- One long side of a box-shaped clamping fixture on a loading table. It ties the two end walls together; no clamp is mounted on it.
- End walls: 25 mm aluminium plate, 208 mm high, 900 mm apart between inner faces.
- At each end, two M8 screws come through the end wall, 35 and 173 mm above the table and 12.5 mm in from the fixture's side. They reach 18.5 mm past its inner face.
- Load: a cylinder in the front wall pushes with 1.7 kN and tries to spread the end walls. Allow for this side taking all of it.
- The corners must come out square without adjustment.
- 60 a year, in a dry shop.

Squareness, not strength, governs here. Even with the full 1.7 kN, the stress is 1,683 / (208 x 25) = 0.3 MPa. What matters is that the end faces are square to the plate's sides and long edges, and large enough to set the end walls upright.

So the wall is a plain plate of 6061-T6, 900 x 208 x 25 mm, milled on both sides, with its ends milled square to the sides and the long edges, and anodised. At 25 mm thick, each M8 thread in the end face has 8.5 mm of metal on either side, and its centre lies the 12.5 mm from the outside that the end walls ask for. The full 208 mm height brings the plate level with its neighbours and spreads the two screws 138 mm apart.

The four threads are 20 mm deep, for screws that enter 18.5 mm. There are no other holes, so the plate can be fitted either way round.

CAD program (build123d, mm):

```python
"""Outer wall, lying flat: x runs along it from its middle, y is the height above the table, z its thickness."""

from itertools import product as combinations
from build123d import *

X = Vector(1, 0, 0)
Z = Vector(0, 0, 1)
UNDER = (Align.CENTER, Align.CENTER, Align.MAX)


def both(v, centre=0):
    return (centre - v, centre + v)


def grid(xs, ys, zs=0):
    """Every point with one of these x, y and z."""
    return list(combinations(*(v if isinstance(v, (list, tuple)) else [v] for v in (xs, ys, zs))))


PITCH = {3: 0.5, 4: 0.7, 5: 0.8, 6: 1, 8: 1.25, 10: 1.5, 12: 1.75, 14: 1.5, 16: 2, 22: 1, 25: 1.5}  # M14, M22 and M25 are fine
CLEAR = {3: 3.4, 4: 4.5, 5: 5.5, 6: 6.6, 8: 9, 10: 11, 12: 13.5, 16: 18, 22: 22.5}
FIXTURE_Y = (130, 1080)
FIXTURE_H = 208
FIXTURE_T = 25
FIXTURE_MID, SIDE_WALL_L = sum(FIXTURE_Y) / 2, FIXTURE_Y[1] - FIXTURE_Y[0] - 2 * FIXTURE_T
CORNER_SCREWS_Z = (35, 173)
CLAMP_Z = 115
CYLINDER_SCREWS = grid(both(28.25), both(28.25))
ROD_WAY = 46
ANVIL_Y = 700
ANVIL_SCREWS_Z = (45, 75)
GUIDE_RODS = grid(0, both(66))
BUSH_D = 35
BUSH_SCREWS = both(17)


def facing(point, out):
    """A place at the point whose z looks out of the face."""
    return Plane(origin=point, z_dir=out).location


def drill(points, out, d, depth):
    with Locations(*[facing(p, out) for p in points]):
        Cylinder(d / 2, depth, align=UNDER, mode=Mode.SUBTRACT)


def tap(points, out, m, depth):
    """A blind thread over its deeper core hole."""
    drill(points, out, m, depth)
    drill(points, out, round(m - PITCH[m], 1) if m != 8 else 6.8, depth + 3 * PITCH[m])


def slab(xs, ys, thickness, corner=0):
    """A rectangle between two x and two y, raised from z = 0."""
    with BuildSketch() as outline:
        with Locations((sum(xs) / 2, sum(ys) / 2)):
            Rectangle(abs(xs[1] - xs[0]), abs(ys[1] - ys[0]))
        if corner:
            fillet(outline.vertices(), corner)
    extrude(outline.sketch, thickness)


def spots(place, points):
    """Points of another piece, as they lie when it stands at the place."""
    return [tuple((place * Pos(*p)).position) for p in points]


END_ANVIL_AT = ANVIL_Y + FIXTURE_T / 2 - FIXTURE_MID
BUSH_HOLES = [h for rod_at in GUIDE_RODS for h in spots(Pos(*rod_at), grid(BUSH_SCREWS, BUSH_SCREWS))]
clamps = []  # this wall carries none, so the holes for clamps below are not drilled

with BuildPart() as p:
    slab(both(SIDE_WALL_L / 2), (0, FIXTURE_H), FIXTURE_T)
    for end in both(1):
        tap(grid(end * SIDE_WALL_L / 2, CORNER_SCREWS_Z, FIXTURE_T / 2), end * X, 8, 20)
    if clamps:
        drill(grid(END_ANVIL_AT, ANVIL_SCREWS_Z, FIXTURE_T), Z, CLEAR[8], FIXTURE_T)
    for y in clamps:
        axis = Pos(y - FIXTURE_MID, CLAMP_Z, FIXTURE_T)
        drill([axis.position], Z, ROD_WAY, FIXTURE_T)
        drill(spots(axis, CYLINDER_SCREWS), Z, CLEAR[8], FIXTURE_T)
        drill(spots(axis, GUIDE_RODS), Z, BUSH_D + 0.5, FIXTURE_T)
        drill(spots(axis, BUSH_HOLES), Z, 5, FIXTURE_T)

result = p.part
```
